A 1300 W heating plate is bolted under the spun steel floor of a water bath. The floor is slightly wavy, and this layer has to carry the heat across.
- Plate: 130 mm in diameter with a 30 mm hole, through which a sensor's nut passes.
- The gap between plate and floor is held at 0.4 mm.
- Studs with feet 6.5 mm across stand in the gap: six on a 104 mm circle, the first at 30 degrees, then every 60, and one 26 mm left of the centre.
- No more than 20 K lost across the layer at full power.
- It may see 180 °C if the bath runs dry.
- 300 a year.

Air is what this piece has to drive out. A gap of only 0.1 mm of air would cost some 350 K at 1300 W. A soft sheet of alumina-filled silicone, 3 W/m K, follows the waves and stands 180 °C.

It is 0.5 mm thick and squeezed to 0.4 mm, so 0.1 mm is there to fill the hollows. Over the remaining 0.0123 m² the loss is 1300 x 0.0004 / (3 x 0.0123) = 14 K, within the limit.

The ring copies the plate, 130 mm outside and 30 mm inside, to use its whole face. Seven holes of 7 mm clear the stud feet, which must reach the plate themselves because they set the gap. At least 7.5 mm of material is left between any hole and an edge, so the soft sheet is die cut in one stroke and doesn't tear when it is laid on.

The part in OpenSCAD (millimetres):

```openscad
// Heater pad.

$fn = 192;

HEATER_R = 65;
HEATER_BORE = 30;
STUD_CIRCLE = 52;
STUD_FOOT = 7;
EARTH_STUD = [-26, 0];
HEAT_PAD_T = 0.5;

STUDS = [for (a = [30:60:330]) STUD_CIRCLE * [cos(a), sin(a)]];

module pad() {
    linear_extrude(HEAT_PAD_T)
        difference() {
            circle(r = HEATER_R);
            circle(d = HEATER_BORE);
            for (p = [each STUDS, EARTH_STUD])
                translate(p)
                    circle(d = STUD_FOOT);
        }
}

pad();
```
